- The part closes the back of a robot's housing, carries electrical equipment on both faces and is earthed.
- Datum: x from the housing's middle, right positive seen from the front; z from the floor.
- Housing core: outer faces at x ±171, base plate's top at z 8, deck's top at z 288.
- Side boxes reach out to x ±290, from z 20 to 263, with outer corners of 5 mm radius.
- Inside hang three servo drives, on M4 screws at x -255, -203 and 227, z 63.5 and 219.5. The heaviest weighs 1.7 kg and is 180 mm deep.
- Outside sits a junction box: M4 at x -189 and 115, z 45 and 251; its rail, M4 at x -181 and 87, z 215; its circuit board, M3 at x -91 and 39, z 60 and 110.
- Cables pass in 30 mm grommet holes at (-107, 149), (67, 118), (-118, 50) and (87, 50).
- Earth wires go on three M5 studs, pieces of their own, which are welded to the plate's outside at (-143, 100), (102, 150) and (-13, 136) before the housing is coated.
- 120 a year; cleanroom.

One plate can close the core and both side boxes, and its wings then give the drives a back to hang on. Its outline is therefore stepped: 342 mm wide over the core's full height and 580 mm wide from z 20 to 263. The wings' 5 mm corners follow the folded boxes.

I choose 5 mm S235, laser-cut, because it welds to the other housing plates and can be tapped directly. An M4 screw gets 5 mm of thread. The largest drive needs little of that: 17 N at about 90 mm, over screws 156 mm apart, pulls with some 10 N.

All threads go right through and are tapped in a jig before welding. Drives are screwed on from inside, and box, rail and board from outside. Threads and earth points are masked when the housing is powder-coated, so the metal contact stays bare.

CAD program (FreeCAD, mm):

```python
"""Rear plate."""

import math

import FreeCAD as App
import Part
from FreeCAD import Vector


def grid(firsts, seconds):
    return [(a, b) for a in firsts for b in seconds]


def both(half, middle=0):
    return (middle - half, middle + half)


HOUSING_X, HOUSING_W, CORE_W = 18, 580, 342  # the housing's middle lies to the right of the turntable's axis
END_T = 5
BASE_T = 8
DECK_Z = 288
BOX_Z = 20
BOX_TOP = 263
BOX_R = 5
BOX_MID_Z = (BOX_Z + BOX_TOP) / 2
GROMMET = (30, 24, 35, 2)
JBOX_LEFT = -184
JBOX_RIGHT = 146
DIN_Z = 215
JBOX_AT = ((JBOX_LEFT + JBOX_RIGHT) / 2, DIN_Z)  # the box's origin, from which the places in it count
JBOX_POSTS = grid(both(152), (-170, 36))
JBOX_PORTS = [(-70, -66), (104, -97), (-81, -165), (124, -165)]  # for the arm's bus, the drives' supply, and the signals of the left and the right side
INTERFACE_AT = (11, -130)
INTERFACE_HOLES = grid(both(65), both(25))
DIN_X = -10
DIN_SCREW_XS = both(134)
DRIVE_HOLES = both(78)
SMALL_DRIVE_XS = (-185, -237)
LARGE_DRIVE_X = 245
DRIVE_SCREWS = grid((*SMALL_DRIVE_XS, LARGE_DRIVE_X), [BOX_MID_Z + z for z in DRIVE_HOLES])


def shifted(points, by):
    return [(a + by[0], b + by[1]) for a, b in points]


def drill(places, d, depth):
    return [Part.makeCylinder(d / 2, depth, Vector(x, y, 0)) for x, y in places]


def outline(points):
    """A face with square corners. A third number rounds that corner."""
    corners = [Vector(p[0], p[1], 0) for p in points]
    starts, middles, ends = [], [], []
    for i, (x, y, *own) in enumerate(points):
        r = own[0] if own else 0
        corner = corners[i]
        back = (corners[i - 1] - corner).normalize()
        ahead = (corners[(i + 1) % len(corners)] - corner).normalize()
        starts.append(corner + back * r)
        middles.append(corner + (back + ahead) * (r * (1 - math.sqrt(0.5))))
        ends.append(corner + ahead * r)
    edges = []
    for i, point in enumerate(points):
        if len(point) > 2:
            edges.append(Part.Arc(starts[i], middles[i], ends[i]).toShape())
        edges.append(Part.LineSegment(ends[i], starts[(i + 1) % len(points)]).toShape())
    return Part.Face(Part.Wire(edges))


def housing_outline():
    """The stepped outline of the front and rear plates, about the housing's middle, y up from the floor."""
    half = [(CORE_W / 2, BASE_T), (CORE_W / 2, BOX_Z, 8), (HOUSING_W / 2, BOX_Z, BOX_R), (HOUSING_W / 2, BOX_TOP, BOX_R), (CORE_W / 2, BOX_TOP), (CORE_W / 2, DECK_Z)]
    return outline(half + [(-x, *rest) for x, *rest in half[::-1]])


box_at = (JBOX_AT[0] - HOUSING_X, JBOX_AT[1])
plate = housing_outline().extrude(Vector(0, 0, END_T))
holes = drill(shifted(JBOX_PORTS, box_at), GROMMET[0], END_T)
holes += drill(shifted(shifted(INTERFACE_HOLES, INTERFACE_AT), box_at), 3, END_T)
holes += drill(shifted(JBOX_POSTS + [(DIN_X + x, 0) for x in DIN_SCREW_XS], box_at), 4, END_T)
holes += drill(shifted(DRIVE_SCREWS, (-HOUSING_X, 0)), 4, END_T)

result = plate.cut(holes)
Part.show(result)
```
